A dark armour plate is wanted for the front of a toy dinosaur's left thigh. It should make the thigh look muscular and hide the seam that runs down the leg's front in its middle plane. Datum: that plane, with x rearward from the hip axis and z up from the floor.

The leg is a smooth, roughly elliptical column. At z 31, 40, 52, 64 and 76 its guide sections have their front at x −12, −15.5, −17.5, −17 and −12, and half widths of 10.5, 11, 12.5, 12.5 and 9 near x 3.

On the outer side a round ring, 24.6 mm across, sits at x 0, z 62.3. On the inner side the body's wall lies 9.6 mm from the plane within 19.8 mm of x 3, z 57.5, and beyond that comes 45° toward the leg, which swings 10° against it.

Load: knocks and picking fingers. 60,000 a year.

A plate wrapped round the front hides the seam and gives a second colour without spraying. It is ABS, like most toy shells, and is glued to the leg. The mould opens forward, and both flanks fall back from the front, so no slide is needed.

The inside follows the leg with a 0.08 mm gap for glue. The outside stands 1.3 mm off the leg and swells by up to 2.2 mm more round z 58, which makes the muscle. The plate is solid there, about 3.4 mm thick, so a slight sink mark may show.

It covers z 35 to 76 and reaches back to between x −6.5 and −10.8, with rounded corners. On the outer side it is cut round the ring at 24.9 mm, leaving 0.15 mm.

On the inner side it stops early, about 5 mm from the middle plane at the top and 9 mm at the bottom, so that it stays off the body when the leg swings.

CAD program (build123d, mm):

```python
"""Left thigh plate."""

from bisect import bisect
from functools import cache
from itertools import accumulate
from math import cos, dist, exp, hypot, pi, radians, sin, tan
from build123d import *

CUT = Mode.SUBTRACT
KEEP = Mode.INTERSECT
FIT = 0.08
FAR = 30  # beyond every skin
HIP_Z = 62.3
TRIM, PLATE_BULGE = 1.3, 2.2
THIGH_PLATE = [(-28, 77), (-6.5, 75.5), (-9.5, 60), (-10.2, 48), (-9.8, 40), (-10.8, 35.5), (-28, 33.5)]
RING_R = 12.3
LEG = ((  # about the leg's own middle plane
    (23, 2.5, -43, 2.5, 20.5, 3, 2.4, 0.6),
    (24, 9, -42, 9, 19.5, 3, 2.3, 0.62),
    (23, 16, -38, 16.5, 16.5, 2.9, 2.15, 0.61),
    (21.5, 20.5, -26, 20.5, 13.7, 2.8, 1.7, 0.62),
    (20.5, 23, -11, 20, 12.1, 2.7, 1.6, 0.48),
    (17, 32, -12, 30, 10.5, 2.6, 1.9, 0.64),
    (18, 40, -15.5, 40, 11, 2.6, 2.1, 0.58),
    (21.5, 52, -17.5, 52, 12.5, 2.6, 2.4, 0.5),
    (23, 64, -17, 64, 12.5, 2.5, 2.5, 0.5),
    (20.5, 76, -12, 76, 9, 2.4, 2.4, 0.5),
    (10, 81.5, -2.5, 81.5, 4, 2.2, 2.2, 0.5),
    (4.5, 81.5, 2.5, 81.5, 0, 2, 2, 0.5)), 70, 45, 1.5)


def between(rows, t):
    """The station at t, 0 to 1, on the cubic B-spline that the rows guide."""
    spans = len(rows) - 3
    k = min(int(t * spans), spans - 1)
    knot = lambda i: min(max(i - 3, 0), spans)
    row = list(rows[k:k + 4])
    for level in (1, 2, 3):
        for j in range(3, level - 1, -1):
            f = (t * spans - knot(j + k)) / (knot(j + k + 4 - level) - knot(j + k))
            row[j] = [p + (q - p) * f for p, q in zip(row[j - 1], row[j])]
    return row[3]


def evenly(items, gap, count):
    """So many items at even distances along a fine chain of them."""
    run = [0, *accumulate(gap(p, q) for p, q in zip(items, items[1:]))]
    spots = [(bisect(run, s := run[-1] * k / (count - 1)) - 1, s) for k in range(1, count - 1)]
    inner = [[p + (q - p) * (s - run[i]) / (run[i + 1] - run[i]) for p, q in zip(items[i], items[i + 1])] for i, s in spots]
    return [items[0], *inner, items[-1]]


def station(row, count):
    """Points of half a section, from its end a over the widest line to its end b."""
    xa, za, xb, zb, half, full_a, full_b, waist = row
    xm, zm, fine = xb + (xa - xb) * waist, zb + (za - zb) * waist, []
    for k in range(161):
        (x, z, n), c, s = (xa, za, full_a) if k < 80 else (xb, zb, full_b), abs(cos(k * pi / 160)), sin(k % 160 * pi / 160)
        r = (c ** n + s ** n) ** (-1 / n)
        fine.append((xm + (x - xm) * c * r, half * s * r, zm + (z - zm) * c * r))
    return [Vector(*p) for p in evenly(fine, dist, count)]


@cache
def net(rows, along, across):
    """The points of a skin's right half, and the outward normal at each."""
    gap = lambda p, q: hypot(dist(p[:2], q[:2]), dist(p[2:4], q[2:4]), 1.4 * (p[4] - q[4]))
    grid = [station(row, across) for row in evenly([between(rows, k / 400) for k in range(401)], gap, along)]
    rim = [(0, j) for j in range(across - 1, 0, -1)] * (rows[0][4] == 0) + [(i, 0) for i in range(along)]
    rim += [(along - 1, j) for j in range(1, across - 1)] * (rows[-1][4] == 0) + [(i, across - 1) for i in range(along - 1, -1, -1)]
    at = lambda i, j: grid[min(max(i, 0), along - 1)][min(max(j, 0), across - 1)]
    normals = [[(at(i, j + 1) - at(i, j - 1)).cross(at(i + 1, j) - at(i - 1, j)) for j in range(across)] for i in range(along)]
    way = 1 if normals[along // 2][across // 2].Y > 0 else -1
    for (i, j), before, after in zip(rim, rim[-1:] + rim, rim[1:] + rim[:1]):
        ends = [p if p != (i, j) and abs(p[1] - j) < 2 else (i, j) for p in (before, after)]
        normals[i][j] = Vector(0, 1, 0).cross(at(*ends[1]) - at(*ends[0]))
    return grid, [[n.normalized() * way for n in line] for line in normals]


def points(form, depth=0, swell=None):
    """The net, sunk by depth, raised by swell(point, normal), and leaning in from the parting plane for draft."""
    rows, along, across, lean = form
    sunk = lambda p, n: p + n * ((swell(p, n) if swell else 0) - depth) - Vector(n.X, 0, n.Z) * (tan(radians(lean)) * p.Y)
    grid = [[sunk(p, n) for p, n in zip(*line)] for line in zip(*net(rows, along, across))]
    for k in (0, -1):
        if rows[k][4]:
            xa, za, xb, zb = rows[k][:4]
            grid[k] = [p.project_to_plane(Plane((xa, 0, za), z_dir=(za - zb, 0, xb - xa))) for p in grid[k]]
        else:
            grid[k] = [grid[k][0] + (grid[k][-1] - grid[k][0]) * (j / (across - 1)) for j in range(across)]
    return grid


@cache
def skin(form, side=0, depth=0, swell=None):
    """The solid inside a sculpted skin: its half toward -y (side -1) or +y (side 1), or with side 0 the whole."""
    right = Face.make_surface_from_array_of_points(points(form, depth, swell), tol=0.03, min_deg=3)
    faces = [right] * (side >= 0) + [right.mirror(Plane.XZ)] * (side <= 0)
    seam = [e for e in right.edges() if abs((e @ 0.5).Y) < 1e-3]
    for end in [e for e in right.edges() if abs((e @ 0.5).Y) > 1e-3]:
        chord = Edge.make_line(end @ 0, end @ 1)
        faces.append(Face(Wire([end if side >= 0 else chord, end.mirror(Plane.XZ) if side <= 0 else chord])))
        seam.append(chord)
    return Solid(Shell(faces + ([Face(Wire(seam))] if side else []))).fix()


def inset(outline, by):
    """A polygon's corners, moved inward."""
    turn = sum(p[0] * q[1] - q[0] * p[1] for p, q in zip(outline, [*outline[1:], outline[0]]))
    out = []
    for before, p, after in zip([outline[-1], *outline], outline, [*outline[1:], outline[0]]):
        u, v = (Vector(*p) - Vector(*before)).normalized(), (Vector(*after) - Vector(*p)).normalized()
        step = Vector(-(u + v).Y, (u + v).X) * ((by if turn > 0 else -by) / (1 + u.dot(v)))
        out.append((p[0] + step.X, p[1] + step.Y))
    return out


def loop(corners, round_by):
    """A closed wire through the corners, each rounded over up to round_by along both its sides."""
    if not round_by:
        return Wire.make_polygon(corners)
    near = lambda p, q: p + (q - p) * min(round_by / (q - p).length, 0.45)
    bends = [(near(p, a), p, near(p, b)) for a, p, b in zip([corners[-1], *corners], corners, [*corners[1:], corners[0]])]
    return Wire([e for this, then in zip(bends, bends[1:] + bends[:1]) for e in (Edge.make_bezier(*this), Edge.make_line(this[2], then[0]))])


def prism(outline, z0, z1, draft=1.0, round_by=0, at=Plane.XY):
    """An outline at z0, drawn to z1; it narrows on the way by the draft angle."""
    ends = [(outline, z0), (inset(outline, abs(z1 - z0) * tan(radians(draft))), z1)]
    return Solid.make_loft([loop([at.from_local_coords((u, v, z)) for u, v in shape], round_by) for shape, z in ends], ruled=True)


def sideways(outline, y0, y1, draft=1.0, round_by=0):
    """A prism along y, from an outline in x and z."""
    return prism(outline, -y0, -y1, draft, round_by, Plane.XZ)


def right_through(outline, round_by=0):
    return sideways(outline, -FAR, FAR, 0, round_by)


def rod(start, end, d, d_end=None):
    """A round bar or cone from one point to another."""
    way = Vector(end) - Vector(start)
    at = Plane(start, z_dir=way)
    return Solid.make_cylinder(d / 2, way.length, at) if d_end in (None, d) else Solid.make_cone(d / 2, d_end / 2, way.length, at)


def post(place, y0, y1, d, draft=0.7):
    """A boss or core pin along y at place (x, z), d across at y0; it narrows toward y1 by the draft angle."""
    return rod((place[0], y0, place[1]), (place[0], y1, place[1]), d, d - 2 * abs(y1 - y0) * tan(radians(draft)))


def ramp(v, v0, v1):
    """0 at v0, rising smoothly to 1 at v1."""
    t = min(max((v - v0) / (v1 - v0), 0), 1)
    return t * t * (3 - 2 * t)


def thigh_bulge(p, n):
    return PLATE_BULGE * exp(-((p.Z - 58) / 17) ** 2) * ramp(-n.X, 0.15, 0.8) * ramp(p.Z, 30, 38)


HIP = (0, HIP_Z)


def ring_room():
    return post(HIP, -5, -FAR, 2 * RING_R + 0.3, 0)


def plate_region():
    return right_through(THIGH_PLATE, 2.5)


@cache
def make_left_thigh_plate():
    with BuildPart() as plate:
        add(skin(LEG, 0, -TRIM, thigh_bulge))
        add(plate_region(), mode=KEEP)
        add(skin(LEG, 0, -FIT), mode=CUT)
        add(ring_room(), mode=CUT)
        add(prism([(5.5, 90), (6.3, 52), (9.3, 40), (9.6, 30), (20, 30), (20, 90)], -FAR, 0, -1.5, 0, Plane.YZ), mode=CUT)  # clears the belly
    return plate.part


result = make_left_thigh_plate()
```
